- Holds up the right side of a small equipment shelf above a drone's top deck.
- Datum: aircraft centre, x to the right as seen from ahead, y to the tail, z from the deck's top face.
- The deck is 1.5 mm thick, with 3.4 mm holes at (110, -90) and (110, -50).
- The shelf's underside is at z = 65.5. It is 1.5 mm thick, with 3.4 mm holes at (99, -91) and (99, -69). Those screws also hold an antenna mast's foot, which has a 5 mm sole.
- It bears half of about 0.3 kg, shaken by the rotors, and the push of a hand that folds the mast.
- Sun, rain and spray, -10 to 40 °C.
- 50 a year; light weight counts.

The screw rows are 11 mm apart sideways, so the strut is a leaning wall: 65.5 mm high, 56 mm long and 9 mm thick. It is printed in ASA, which stands sunlight. It lies on its edge in the printer, so the layers run from deck to shelf and a sideways push on the mast does not peel them apart.

Thread-forming 2.9 mm screws go into 2.3 mm pilot holes, 9.5 mm deep below and 10 mm above. The 9 mm thickness is needed there: the wall leans away from the upright holes by up to 1.7 mm, and still leaves over 1.5 mm of plastic beside them.

A window 30 mm wide removes just over a quarter of the material. The two 13 mm uprights beside it contain the lower screws. Its peak ends below the upper holes, with about 8 mm between.

The part in CadQuery (millimetres):

```python
"""Right strut. Its origin is the middle of its foot, at (110, -70, 0) from the brief's datum; DECK_HIGH and UPPER_Z are heights above the ground."""

import cadquery as cq

DECK_T = 1.5
DECK_HIGH = 514  # underside of the top deck
DECK_TOP = DECK_HIGH + DECK_T
PILOT_29 = 2.3
UPPER_Z = 581
STRUT_FOOT_X, STRUT_T, STRUT_L, STRUT_FOOT_SCREWS = 110, 9, 56, (-90, -50)
MAST_FOOT_SCREW = (-11, 11)
FRONT_MAST = (110, -80)
STRUT_TOP_X = FRONT_MAST[0] + MAST_FOOT_SCREW[0]
SIDES = (1, -1)

STRUT_Y = sum(STRUT_FOOT_SCREWS) / 2

height, lean = UPPER_Z - DECK_TOP, STRUT_TOP_X - STRUT_FOOT_X

window = (
    cq.Workplane("YZ")
    .workplane(offset=-3 * STRUT_T)
    .polyline([(-15, 6), (15, 6), (15, 32), (0, 48), (-15, 32)])
    .close()
    .extrude(6 * STRUT_T)
    .edges("|X and (<Z or >Z)")
    .fillet(2)
    .edges("|X")
    .filter(lambda e: abs(e.Center().z - 32) < 0.01)
    .fillet(6)
)

foot_holes = (
    cq.Workplane("XY")
    .pushPoints([(0, y - STRUT_Y) for y in STRUT_FOOT_SCREWS])
    .circle(PILOT_29 / 2)
    .extrude(9.5)
)

top_holes = (
    cq.Workplane("XY", origin=(0, 0, height))
    .pushPoints([(lean, FRONT_MAST[1] + t * MAST_FOOT_SCREW[1] - STRUT_Y) for t in SIDES])
    .circle(PILOT_29 / 2)
    .extrude(-10)
)

result = (
    cq.Workplane("XZ")
    .workplane(offset=-STRUT_L / 2)
    .polyline([(-STRUT_T / 2, 0), (STRUT_T / 2, 0), (lean + STRUT_T / 2, height), (lean - STRUT_T / 2, height)])
    .close()
    .extrude(STRUT_L)
    .cut(window)
    .cut(foot_holes)
    .cut(top_holes)
)
```
